Left half of a walking toy's gearbox, which also carries the legs. Positions are (back, up) from the hip shaft; x is outward from the parting plane.

- Hip and link shafts: (0, 0), (−18, 0); 4 mm, with a central collar 5.6 × 1.6 mm. Legs start at x = 19. One foot, 38 mm out, may take a 200 N knock.
- Crank: (0, 29); hub 7.05 mm, disc from x = 15.3. On its shaft, inside the box, sit a gear 23.2 mm across and a clutch whose 18 mm disc ends at x = 10.1 and whose 6.8 mm hub ends at x = 11.
- Gear axles, 2 × 22 mm: (−5.8, 41.5), (−10, 50.5), (−10, 60.5). Gears end at x = 9, 5.5 and 2.
- Motor: upright at −10 back, nose at 74 up; can 20.1 × 15.1 × 25 mm.
- Torso posts: x = 16.5, 51 and 87 up, facing forward at −3.5 back.
- Torso ribs: x = 6 to 7.3, 0 to 8 up; they brace the box's lower end at 6.45 and −24.45 back.
- A lever beside the crank sweeps 11 mm forward and 10 mm up, to x = 23. Loose leads in front must stay clear.
- The right half has screw posts.
- 60,000 a year.

Almost everything here lies along x, so one ABS moulding drawn that way forms every bearing in one tool and keeps the gear centres true. The wall is 1.6 mm.

The leg shafts need the firmest hold. Each runs in a boss 8.6 mm across that reaches to x = 18.7, close to the leg, and grips the shaft over its last 4.5 mm in a 3.96 mm bore. A tower inside stops the collar at the parting plane. A web joins the two bosses.

The crank's hub turns in a 7.25 mm bore that ends at x = 15. Short towers end 0.2 mm from the gears and keep them in place.

A floor and two ribs, each 1.3 mm thick, hold the motor's can, and its flats keep it from turning.

A hood 1.5 mm thick stands out to x = 28.3 in front of and above the lever, and keeps the leads off it. Two ears take the torso screws in open slots. Three wells take the screws that close the box.

The model, in build123d:

```python
"""Left gear housing. The hip shaft lies at y = 9, z = 145; +y is back, +z is up, and x = 0 is the parting plane."""

import math
from functools import cache
from build123d import *

DRAFT = 1.5
RIB = 1.3
FINE = 0.6  # draft of ribs, posts and bores
LINE_W = 0.7
PILOT_D, POST_D, CLEAR_D, WELL_D, WELL_FLOOR, SPIGOT = 2.1, 5.2, 2.9, 5.8, 1.6, 1
HIP_Y = 9
HIP_Z = 145
LINK_GAP = 18
LINK_Y = HIP_Y - LINK_GAP
CRANK_RISE = 29
CRANK_Z = HIP_Z + CRANK_RISE
LEG_X = 30
FRONT, SIDE, TOP = Plane.XZ, Plane.YZ, Plane.XY


def polar(r, degrees, about=(0, 0)):
    return about[0] + r * math.cos(math.radians(degrees)), about[1] + r * math.sin(math.radians(degrees))


def oblong(u0, u1, v0, v1, r=0):
    return [(u0, v0, r), (u1, v0, r), (u1, v1, r), (u0, v1, r)]


def turns(outline):
    """Each corner with its radius, the directions into and out of it, and the angle between them."""
    points = [Vector(*corner[:2]) for corner in outline]
    for k, (p, corner) in enumerate(zip(points, outline)):
        a, b = (p - points[k - 1]).normalized(), (points[(k + 1) % len(points)] - p).normalized()
        yield p, corner[2] if len(corner) > 2 else 0, a, b, math.atan2(a.cross(b).Z, a.dot(b))


def inset(outline, by):
    """The outline with every side moved inward; its corner radii follow."""
    corners = list(turns(outline))
    by *= math.copysign(1, sum(corner[4] for corner in corners))
    out = []
    for p, r, a, b, angle in corners:
        q = p + Vector(-a.Y - b.Y, a.X + b.X) * (by / (1 + a.dot(b)))
        r = r and r - by * math.copysign(1, angle)
        out.append((q.X, q.Y, r if r > 0.05 else 0))
    return out


def bends(outline):
    """Each corner as the start, middle, end and centre of its arc, and the arc's angle."""
    for p, r, a, b, angle in turns(outline):
        start, end = p - a * (r * math.tan(abs(angle) / 2)), p + b * (r * math.tan(abs(angle) / 2))
        centre = start + Vector(-a.Y, a.X) * math.copysign(r, angle)
        yield start, centre + (p - centre).normalized() * r if r else p, end, centre, math.degrees(angle) if r else 0


def sketch(view, outline, height=0):
    """The outline as a face."""
    arcs, edges = list(bends(outline)), []
    for (start, middle, end, _, angle), following in zip(arcs, arcs[1:] + arcs[:1]):
        if angle:
            edges.append(Edge.make_three_point_arc(start, middle, end))
        if (following[0] - end).length > 1e-6:
            edges.append(Edge.make_line(end, following[0]))
    return view.offset(height) * Face(Wire(edges))


def flat(*points):
    return Face(Wire.make_polygon(points))


def pad(view, outline, a, b, draft=DRAFT, edge=0):
    """The outline extruded from height a to height b, narrowing by the draft; edge rounds its far rim."""
    high = inset(outline, abs(b - a) * math.tan(math.radians(draft)))
    low = [(*corner[:2], 0) if not top[2] else corner for corner, top in zip(outline, high)]
    below, above = list(bends(low)), list(bends(high))
    up, down, faces = Vector(0, 0, b), Vector(0, 0, a), [sketch(TOP, low, a), sketch(TOP, high, b)]
    for k, (p, q) in enumerate(zip(below, above)):
        if (p[0] - below[k - 1][2]).length > 1e-6:
            faces.append(flat(below[k - 1][2] + down, p[0] + down, q[0] + up, above[k - 1][2] + up))
        if p[4]:
            faces.append(Face.revolve(Edge.make_line(p[0] + down, q[0] + up), abs(p[4]), Axis(p[3], (0, 0, p[4]))))
    solid = Solid(Shell(faces))
    if edge:
        solid = solid.fillet(edge, [e for e in solid.edges() if abs(e.center().Z - b) < 1e-6])
    return view * solid


def slab(view, outline, a, b):
    """A straight extrusion."""
    return Solid.extrude(sketch(view, outline, a), view.z_dir * (b - a))


def spot(view, at, height):
    return view.from_local_coords((*at[:2], height))


def turned(profile, origin, way, seam=None):
    """A profile of (radius, height) revolved about the line from origin along way."""
    radial = Vector(seam) if seam else Plane(origin, z_dir=way).x_dir
    view = Plane(origin, radial, radial.cross(Vector(way)))
    return Solid.revolve(sketch(view, profile), 360, Axis(origin, way))


def peg(view, at, d, a, b, draft=DRAFT, lead=0):
    """A round pad from height a to height b; lead chamfers its far end."""
    length, tip = abs(b - a), d / 2 - abs(b - a) * math.tan(math.radians(draft))
    end = [(tip, length - lead), (tip - lead, length)] if lead else [(tip, length)]
    return turned([(0, 0), (d / 2, 0), *end, (0, length)], spot(view, at, a), view.z_dir * (b - a) / length)


def bore(view, at, d, a, b, lead=0.3, draft=0):
    """A hole from its mouth at height a to height b, with a lead-in."""
    length, r = abs(b - a), d / 2
    profile = [(0, -0.2), (r + lead + 0.2, -0.2), (r, lead), (r - length * math.tan(math.radians(draft)), length), (0, length)]
    return turned(profile, spot(view, at, a), view.z_dir * (b - a) / length)


def tapered(view, at, d, a, b, lead=0.3):
    """A cored hole that has its size at height b, and opens with the draft toward its mouth at height a."""
    return bore(view, at, d + 2 * abs(b - a) * math.tan(math.radians(FINE)), a, b, lead, FINE)


def trimmed(solid, planes, wall=0):
    """What lies behind all the planes."""
    for plane in planes:
        solid = solid.split(plane.offset(-wall), Keep.BOTTOM)
    return solid


def blended(core, r, seam, way=1):
    """A core grown by r, which rounds its creases, and cut off at the seam."""
    return core.offset_3d(None, r).split(seam, Keep.TOP if way > 0 else Keep.BOTTOM)


def hull(view, outline, depth, planes=(), wall=0, past=0, draft=DRAFT, seam=0, r=0):
    """The body of a half shell: a pad from its seam, cut by facets, its creases rounded by r. With wall, the room inside it, which runs past the seam."""
    way = math.copysign(1, depth - seam)
    past = past or (1 if wall else 0)
    if r > wall + 0.3:
        return blended(hull(view, outline, depth, planes, r, past + r + 1, draft, seam), r - wall, view.offset(seam - way * past), way)
    grown = inset(outline, wall - past * math.tan(math.radians(draft)))
    return trimmed(pad(view, grown, seam - way * past, depth - way * wall, draft), planes, wall)


def stroke(line, width=LINE_W):
    """The outline of a line of that width."""
    points = [Vector(*p) for p in line]
    ways = [(q - p).normalized() for p, q in zip(points, points[1:])]
    sides = [Vector(-a.Y - b.Y, a.X + b.X) * (width / 2 / (1 + a.dot(b))) for a, b in zip(ways[:1] + ways, ways + ways[-1:])]
    return [tuple(p + s)[:2] for p, s in zip(points, sides)] + [tuple(p - s)[:2] for p, s in zip(points, sides)][::-1]


def within(body, *features):
    """The features, cut back to a body."""
    return [solid for feature in features for solid in (feature & body).solids()]


def post(view, at, top, root, d=POST_D, hole=PILOT_D):
    """A cored screw post with a lead-in."""
    length = abs(root - top)
    taper = length * math.tan(math.radians(FINE))
    profile = [(hole / 2 + 0.3, 0), (d / 2 - 0.3, 0), (d / 2, 0.3), (d / 2 + taper, length), (hole / 2 - taper, length), (hole / 2, 0.3)]
    return turned(profile, spot(view, at, top), view.z_dir * (root - top) / length)


def well(view, at, top, root, spigot=SPIGOT):
    """The tower that a screw is driven down, with a socket that pilots it on the post."""
    way = math.copysign(1, root - top)
    return peg(view, at, WELL_D + 2 * RIB, top - way * spigot, root, -FINE)


def well_bore(view, at, top, root):
    length, r = abs(root - top), POST_D / 2 + 0.1
    profile = [(0, -SPIGOT - 0.1), (r + 0.3, -SPIGOT - 0.1), (r, -0.5), (r, 0), (CLEAR_D / 2, 0), (CLEAR_D / 2, WELL_FLOOR), (WELL_D / 2, WELL_FLOOR),
               (WELL_D / 2 + length * math.tan(math.radians(FINE)), length), (0, length)]
    return turned(profile, spot(view, at, top), view.z_dir * (root - top) / length)


def cut(*tools):
    add(list(tools), mode=Mode.SUBTRACT)


MOUNTS, MOUNT_Y = [(s * 16.5, z) for s in (1, -1) for z in (196, 232)], 5.5
MOUNT_T = 2
BOX_Y = 15.4  # half the depth of the gear housing's lower end


def screwed(body, way, places, posts, depth=15):
    """Adds the posts or the wells of a seam that lies in x = 0."""
    if posts:
        add(within(body, *[post(SIDE, at, 0, way * depth) for at in places]))
    else:
        add(within(body, *[well(SIDE, at, 0, way * depth) for at in places]))
        cut(*[well_bore(SIDE, at, 0, way * (depth + 2)) for at in places])


HIP_D = 4
AXLE_D = 2
COLLAR_D = 5.6
COLLAR_T = 1.6
THIGH_X = 11
MODULE = 0.5
PINION = 10
WHEEL_TEETH = 30
OUTPUT_TEETH = 45
LEAN = 115  # the train climbs from the crank at this angle
CRANK_AT = (HIP_Y, CRANK_Z)
THIRD_AT = polar(MODULE * (PINION + OUTPUT_TEETH) / 2, LEAN, CRANK_AT)
SECOND_AT = polar(MODULE * (PINION + WHEEL_TEETH) / 2, LEAN, THIRD_AT)
CROWN_AT = polar(MODULE * (PINION + WHEEL_TEETH) / 2, 90, SECOND_AT)
MOTOR_Y = CROWN_AT[0]
MOTOR_Z = CROWN_AT[1] + 13.5
MOTOR_L = 25
FACE, PINION_FACE, THRUST = 3, 3.5, 0.3
CROWN_X = -4.8
SECOND_X = -1.3
THIRD_X = 2.2
BOX_X = 10.4
BOX_WALL = 1.6
BEARING_X = 15
CRANK_HUB = 7
MOTOR_D, MOTOR_FLATS, MOTOR_BOSS = 20.1, 15.1, 6.15  # a size 130 can
SEAT_X, SEAT_L = LEG_X - THIGH_X - 0.3, 4.5  # where the hip and link shafts are gripped
GEAR_AXLE = 22
BOX = [(-BOX_Y, HIP_Z - 6.5, 6), (BOX_Y, HIP_Z - 6.5, 6), (BOX_Y, 158), (23.2, 166, 8), (23.2, 181, 8), (11.5, 192), (11.5, MOTOR_Z + MOTOR_L + 2, 1.8), (-13.6, MOTOR_Z + MOTOR_L + 2, 1.8),
       (-13.6, 222), (-18.2, 217, 4), (-18.2, 208, 4), (-13.6, 203)]
BOX_SCREWS = [(0, 153), (-6, 166), (-11, 212)]
HOOD, HOOD_X = [(-3.8, 169.5), (-3.8, 186.3), (16, 186.3)], 28.3  # the guard between the leads and the crank and lever


@cache
def make_gear_housing(way):
    """way: 1 the left half with the screws, -1 the right half with the posts."""
    outer, inner, end = way * (BOX_X + BOX_WALL), way * BOX_X, way * SEAT_X
    stops = (SECOND_X + FACE + THRUST + 0.2, *[x + FACE + PINION_FACE + THRUST + 0.2 for x in (SECOND_X, THIRD_X)]) if way > 0 else [x - THRUST - 0.2 for x in (CROWN_X, SECOND_X, SECOND_X)]
    axles, hips = (CROWN_AT, SECOND_AT, THIRD_AT), [(HIP_Y, HIP_Z), (LINK_Y, HIP_Z)]
    with BuildPart() as part:
        add(hull(SIDE, BOX, outer, draft=1))
        add([peg(SIDE, CRANK_AT, CRANK_HUB + 3.4, inner, way * BEARING_X), *[peg(SIDE, at, HIP_D + 4.6, inner, end) for at in hips]])
        add([pad(SIDE, oblong(LINK_Y, HIP_Y, HIP_Z - 0.9, HIP_Z + 0.9), inner, end - way * 0.5), pad(SIDE, stroke(HOOD, 1.5), inner, way * HOOD_X, FINE)])
        add([peg(SIDE, at, 5.4, inner, outer + way * 0.8) for at in axles])
        for x, z in MOUNTS[:2]:
            ear = oblong(MOUNT_Y - MOUNT_T, MOUNT_Y, z - 4, z + 4)
            add(pad(SIDE, ear, inner, way * (x + 3), 0.5).cut(slab(FRONT, oblong(way * (x - CLEAR_D / 2), way * (x + 6), z - CLEAR_D / 2, z + CLEAR_D / 2, 1.4), 0, -8)))
        cut(hull(SIDE, BOX, outer, wall=BOX_WALL, draft=1))
        add([peg(SIDE, at, 4.4, x, inner + way * 0.5, -FINE) for at, x in zip(axles, stops)] + [peg(SIDE, at, COLLAR_D + 1.1, way * COLLAR_T / 2, inner + way * 0.5, -FINE) for at in hips])
        # The motor's cradle: a floor with a seat for its nose, and two ribs that hug its can
        add([pad(SIDE, oblong(-13, 10.5, z - RIB, z), 0, inner + way * 0.5, -0.5) for z in (MOTOR_Z - 0.05, MOTOR_Z + 6, MOTOR_Z + 20)])
        can = peg(TOP, (0, MOTOR_Y), MOTOR_D + 0.1, MOTOR_Z + 0.2, MOTOR_Z + MOTOR_L + 0.1, 0) & slab(TOP, oblong(-MOTOR_FLATS / 2, MOTOR_FLATS / 2, -20, 20), MOTOR_Z, MOTOR_Z + 30)
        cut(can, peg(TOP, (0, MOTOR_Y), MOTOR_BOSS + 0.1, MOTOR_Z - 3, MOTOR_Z + 0.19, 0), peg(TOP, (0, MOTOR_Y), 14, MOTOR_Z + MOTOR_L, MOTOR_Z + MOTOR_L + 3, 0))
        screwed(hull(SIDE, BOX, outer, wall=0.5, past=2), way, BOX_SCREWS, way < 0, 11)
        cut(*[tapered(SIDE, at, AXLE_D + 0.04, x, way * (GEAR_AXLE / 2 + 0.2)) for at, x in zip(axles, stops)], tapered(SIDE, CRANK_AT, CRANK_HUB + 0.25, way * BEARING_X, way * 10))
        collar, seat, r = COLLAR_T / 2, SEAT_X - SEAT_L, HIP_D / 2
        way_in = [(0, collar - 0.2), (r + 0.7, collar - 0.2), (r + 0.22, collar + 0.3), (r + 0.08, seat - 0.3), (r - 0.02, seat), (r - 0.02, SEAT_X + 1), (0, SEAT_X + 1)]
        cut(*[turned(way_in, (0, *at), (way, 0, 0)) for at in hips])
    return part.part


result = make_gear_housing(1)
```
